- Purpose: fills the gap between a steel column and the upright flange of a cable tray, so that tightening the screws doesn't bend the tray.
- The gap is 2 mm nominal on the left and on the right. It varies with the column's tolerance and paint.
- Four M8 screws cross each gap, at the corners of a 160 × 62 mm rectangle, through 9 mm holes in the flange into threads in the column.
- The flange is 122 mm high, the lower screws 30 mm above its bottom edge. The column's flat side is 218 mm wide.
- It goes in from behind, with the tray already hanging on its front screws and the side screws still out.
- Painted surroundings, indoors. Two per robot, 3,000 a year.

Loose washers would have to be held in a 2 mm slot that nobody can see into. One plate across all four screws can be pushed in from behind and found with the first screw.

It is 188 × 90 mm: the screw rectangle plus 14 mm all round, with corners rounded about the holes. That supports the flange right round every screw and stays inside flange and column.

The holes are 11 mm for M8 screws. The 1.5 mm of play all round lets four threads be found at once, even if the shim sits a little off. It doesn't help tray and column, which are drilled apart: the flange's 9 mm holes leave them only 0.5 mm all round.

Laser-cut 5052 sheet of 2 mm suits the nominal gap. Since the gap varies, the fitter chooses the thickness at assembly; only the sheet changes, not the outline. It needs no coating.

CAD program (CadQuery, mm):

```python
"""Tray shim, drawn lying flat: y is the height above the bottom edge of the tray's flange (here called the collar), z the thickness."""

import cadquery as cq


def corners(u0, u1, v0, v1):
    return [(u0, v0), (u1, v0), (u1, v1), (u0, v1)]


CLEAR = {3: 3.4, 4: 4.5, 5: 5.5, 6: 6.6, 8: 9, 10: 11, 16: 18}
COLLAR_H = 122
COLLAR_HOLES = corners(-80, 80, 30, COLLAR_H - 30)
TRAY_PLAY = 2  # on each side of the column, for its tolerance and paint; shims chosen at assembly fill it


def make_tray_shim():
    return (
        cq.Workplane("XY")
        .center(0, COLLAR_H / 2)
        .rect(160 + 2 * 14, COLLAR_H - 2 * 30 + 2 * 14)
        .extrude(TRAY_PLAY)
        .edges("|Z")
        .fillet(14)
        .faces(">Z")
        .workplane(origin=(0, 0, 0))
        .pushPoints(COLLAR_HOLES)
        .hole(CLEAR[10])
    )


result = make_tray_shim()
```
